A loading hatch on a drone is a bare ASA sheet, 174 mm wide, 193 mm high and 0.8 mm thick. It flaps and bends when pulled open. This part stiffens it from outside, and gives the button that keeps it shut something to press on. Heights count from the hatch's lower edge.
- Hinge tape covers the hatch's full width up to 27 mm.
- A finger hole, 16 mm across, lies on the middle line at 176 mm and must stay free.
- The turn button's back passes 0.8 mm above the hatch's face. It is 19 mm wide and comes down over the middle of the top edge.
- Nothing may stand out beyond the hatch's outline, which has only 1 mm of gap to the wall.
- Outdoors, -10 to 50 C. One per drone, 60 a year.

The tape already holds the lower edge, so only three edges need help. That makes a frame open at the bottom, cut in one piece from 0.8 mm ASA sheet. The sheet's thickness brings its face level with the button's back, and the same plastic as the hatch bonds well and doesn't warp it in the sun.

The frame is 174 mm wide, flush with the hatch. Its legs start at 28 mm, 1 mm above the tape, so neither lies on the other. All bars are 8 mm wide. The finger hole's edge is 9 mm below the top, so the upper bar passes it with 1 mm to spare, and the button still finds 8 mm to press on. The inner corners have a 1 mm radius against cracks.

The part in build123d (millimetres):

```python
"""Hatch border. y counts up the wall from its foot, so the hatch's lower edge lies at y = 173."""

from build123d import *

SKIN = 0.8
HATCH_W = 174
HATCH_LOW = 173
HATCH_H = 193
BORDER_W = 8
HATCH_TOP = HATCH_LOW + HATCH_H
TAPE_H = 56
UP = (0, 0, 1)


def outline(corners, plane=Plane.XY):
    """A closed outline through corners (x, y) or (x, y, radius)."""
    with BuildSketch(plane) as sketch:
        with BuildLine():
            Polyline(*(c[:2] for c in corners), close=True)
        make_face()
        for c in corners:
            if len(c) > 2:
                fillet(sketch.vertices().sort_by_distance((c[0], c[1], 0))[0], c[2])
    return sketch.sketch


def arch(outer, inner, low, top, bar):
    """Corners of a frame that is open below."""
    return [(-outer, low), (-inner, low), (-inner, top - bar, 1), (inner, top - bar, 1), (inner, low), (outer, low), (outer, top), (-outer, top)]


corners = arch(HATCH_W / 2, HATCH_W / 2 - BORDER_W, HATCH_LOW + TAPE_H / 2, HATCH_TOP, BORDER_W)

with BuildPart() as sheet:
    extrude(outline(corners), SKIN, dir=UP)

result = sheet.part
```
